Please design a removable cover for the front of the main fuse in a 51.2 V battery. Service staff take it off by hand to change the fuse.

Measure from the fuse's middle and from the plane on which its two nuts sit, seen from the front:

- Studs M8, 30.5 mm left and right, with tips 9 mm in front of the plane. The nuts are 13 mm across flats and 6.8 mm high.
- Fuse body 32 mm wide and 24 mm high, standing 4 mm in front of the plane.
- Two bars, 25 mm wide, with their backs 8 mm behind the plane. The left one runs straight down. The right one runs right, then folds forward, with its near face 17.4 mm from the stud.
- Both bars wear 0.6 mm sleeves that start 14 mm from the studs.
- A circuit board begins 57 mm left of the middle.
- Two more sleeved bars cross 57 mm in front of the plane, one above and one below the fuse. The gap between them is 31.8 mm high, and its middle is level with the fuse's.

The fuse is rated 200 A and runs warm. Annual need: 2,000.

One cover spans both studs and the fuse between them. Silicone suits a warm fuse and stretches over the nuts. Two domes with 14 mm bores grip nuts that measure 15 mm over their corners, and clear the stud tips by 0.5 mm.

Between the domes the roof passes 0.5 mm in front of the fuse body. The walls are 1.6 mm thick, and the skirt reaches 12 mm back, 4 mm past the bars' rear faces.

Top and left end are closed, and the left end stays 11 mm from the circuit board. The underside is open for the left bar, and its edge laps that bar's sleeve by 3 mm.

The right end must be open, because that bar folds forward through the cover's own level. The cover stops 12.6 mm past the stud. This leaves 1.4 mm of bare bar, in a gap of 4.8 mm that no finger enters.

The cover is 32.2 mm high, and pulled straight out its lower edge would catch the lower crossing bar by 1.1 mm. Staff pull it clear of the studs first and then tip it, so that its depth of 23 mm passes the 31.8 mm gap.

CAD program (OpenSCAD, mm):

```openscad
// Fuse hood. Over the fuse and both its studs.

$fn = 96;
eps = 0.01;

RIGHT = -1;
LEFT = 1;
SIDES = [RIGHT, LEFT];
THICK = 3.04;
HEXAGON = 13;  // M8, across flats
WASHER_T = 1.6;
CONICAL_T = 1.4;  // contact washer, NF E 25-511 Z
BAR_W = 25;
STUD_L = 17;
FUSE_PITCH = 61;  // strip fuse 61
FUSE_BLADE = 2;
FUSE_TOP = 9;
SLEEVE_T = 0.6;
BARE_END = 14;
HOOD_T = 1.6;
BAR_SKIRT = 12;
HOOD_GAP = 0.5;
HOOD_GRIP = 0.5;

half = BAR_W / 2 + SLEEVE_T + HOOD_GAP;
seat = FUSE_BLADE + WASHER_T + CONICAL_T;
end = FUSE_PITCH / 2 + half;

// Rounding of the corner [x, y], from its right side to its top.
function rounded(x, y, radius) =
    [for (a = [0 : 3.75 : 90]) [x - radius + radius * cos(a), y - radius + radius * sin(a)]];

// A post with a rounded top edge.
module post(r, h, radius) {
    rotate_extrude()
        polygon(concat([[0, 0], [r, 0]], rounded(r, h, radius), [[0, h]]));
}

// Soft cover round the room xs, ys, zs, open toward +y for the bar, and toward +x too.
// A dome grips the corners of each nut.
module hood(xs, ys, zs, tip, nuts) {
    grip = HEXAGON / 2 / cos(30) - HOOD_GRIP;
    mouth = grip + HOOD_GRIP + 0.2;
    left = xs[0] - HOOD_T;
    chin = ys[0] - HOOD_T;
    corner = 1 + HOOD_T;
    height = zs[1] - zs[0] + HOOD_T;

    difference() {
        union() {
            intersection() {
                difference() {
                    hull()
                        for (x = [left + corner, xs[1] + BAR_W], y = [chin + corner, ys[1] + BAR_W])
                            translate([x, y, zs[0]])
                                post(corner, height, HOOD_T);
                    translate([xs[0], ys[0], zs[0] - eps])
                        linear_extrude(zs[1] - zs[0] + eps)
                            offset(r = 1) offset(delta = -1)
                                square([xs[1] - xs[0] + BAR_W, ys[1] - ys[0] + BAR_W]);
                }
                // open ends
                translate([left - 1, chin - 1, zs[0] - 1])
                    cube([xs[1] - left, ys[1] - chin + 1, height + 2]);
            }
            for (x = nuts)
                translate([x, 0, 0])
                    post(grip + HOOD_T, tip + HOOD_T, corner);
        }
        for (x = nuts)
            translate([x, 0, 0])
                rotate_extrude()
                    polygon(concat(
                        [[0, -eps], [mouth, -eps], [mouth, 0], [grip, 1]],
                        rounded(grip, tip, 1),
                        [[0, tip]]));
    }
}

mirror([0, 1, 0])
    hood([-end, end], [-half, BARE_END + 3], [-BAR_SKIRT, FUSE_TOP - seat + HOOD_GAP],
         STUD_L - THICK - seat + HOOD_GAP, [for (i = SIDES) i * FUSE_PITCH / 2]);
```
